A swivel castor hangs from this plate under a cart. Datum: centre of the plate's upper face; y along the cart.

1. Above is a flat frame seat. The plate must fit the castor standard: 110 mm across x, 140 mm along y, with M10 bolts 105 mm apart along y and anything from 75 to 80 mm apart along x.
2. An M16 hexagon bolt on the axis carries the castor. Its head is 24 mm across flats and 10 mm high, and must not stand above the upper face.
3. Below lies a hardened bearing ring, 102 mm across. It can be turned to follow the plate's underside.
4. The castor carries 400 kg at rest and twice that at door sills. The wheels touch the floor 65 mm from the axis.
5. Indoor use with some damp. 600 a year; the maker has only a small press.

The bolt's head decides the shape. A flat plate would need more than 10 mm of thickness to sink it. Sheet of 5 mm with a dish 11 mm deep hides it 1 mm below the face, at less than half the weight. The cone of the dish also stiffens the middle.

The dish is shallow, with bends of 10 mm inside radius, so a small press forms it in S235. Its floor is flat for about 35 mm, which seats the head's 28 mm corners. The blank is dished first, then trimmed and pierced, so forming can't pull the holes out of place.

Four slots 11 mm wide, lengthened by 2.5 mm across the plate, cover both bolt spacings. The kingpin's hole is 16.5 mm, and the corners are rounded by 12 mm. Zinc protects the plate. Its strength at sills is to be tested.

The model, in build123d:

```python
"""Top plate."""

from math import acos, atan2, sin, tan
from build123d import *

PLATE_L, PLATE_W = 140, 110  # castor top plate, ISO 22883
BOLT_L, BOLT_W, BOLT_W_LEAST, BOLT_HOLE = 105, 80, 75, 11  # its slots, 105 x 75 to 80
TOP_T, DISH_DEEP, DISH_FLOOR, DISH_MOUTH, DISH_BEND = 5, 11, 21, 36, 10
KINGPIN_HOLE = 16.5


def outline(points, plane=Plane.XY):
    """A closed sketch. A corner (u, v, r) is rounded by r, or chamfered by -r."""
    corners = []
    for before, point, after in zip(points[-1:] + points[:-1], points, points[1:] + points[:1]):
        at, size = Vector(point[:2]), point[2] if len(point) > 2 else 0
        back, on = (Vector(before[:2]) - at).normalized(), (Vector(after[:2]) - at).normalized()
        half = acos(max(-1, min(1, back.dot(on)))) / 2
        reach = size / tan(half) if size > 0 else -size
        middle = at + (back + on).normalized() * (size / sin(half) - size) if size > 0 else None
        corners.append((at + back * reach, middle, at + on * reach))
    with BuildSketch(plane) as sketch:
        with BuildLine():
            for (start, middle, end), following in zip(corners, corners[1:] + corners[:1]):
                if middle is not None:
                    ThreePointArc(start, middle, end)
                elif start != end:
                    Line(start, end)
                if (following[0] - end).length > 1e-6:
                    Line(end, following[0])
        make_face()
    return sketch.sketch


def profile(points):
    """The half section (radius, z) of a round piece."""
    return outline(points, Plane.XZ)


def castor_slots(plane=Plane.XY):
    """The four slots of a castor plate, whose length lies along v."""
    with BuildSketch(plane) as sketch:
        with GridLocations((BOLT_W + BOLT_W_LEAST) / 2, BOLT_L, 2, 2):
            SlotCenterToCenter((BOLT_W - BOLT_W_LEAST) / 2, BOLT_HOLE)
    return sketch.sketch


def dish(radius):
    """Corners of the top plate's upper and lower face, from the axis outward."""
    shift = TOP_T * tan(atan2(DISH_DEEP, DISH_MOUTH - DISH_FLOOR) / 2)
    upper = [(0, -DISH_DEEP), (DISH_FLOOR, -DISH_DEEP, DISH_BEND), (DISH_MOUTH, 0, DISH_BEND + TOP_T), (radius, 0)]
    lower = [(0, -DISH_DEEP - TOP_T), (DISH_FLOOR + shift, -DISH_DEEP - TOP_T, DISH_BEND + TOP_T), (DISH_MOUTH + shift, -TOP_T, DISH_BEND), (radius, -TOP_T)]
    return upper, lower


upper, lower = dish(PLATE_L)
with BuildPart() as p:
    revolve(profile(lower + upper[::-1]))
    with BuildSketch():
        RectangleRounded(PLATE_W, PLATE_L, 12)
    extrude(amount=2 * DISH_DEEP, both=True, mode=Mode.INTERSECT)
    extrude(castor_slots(), -TOP_T, mode=Mode.SUBTRACT)
    Hole(KINGPIN_HOLE / 2)

result = p.part
```
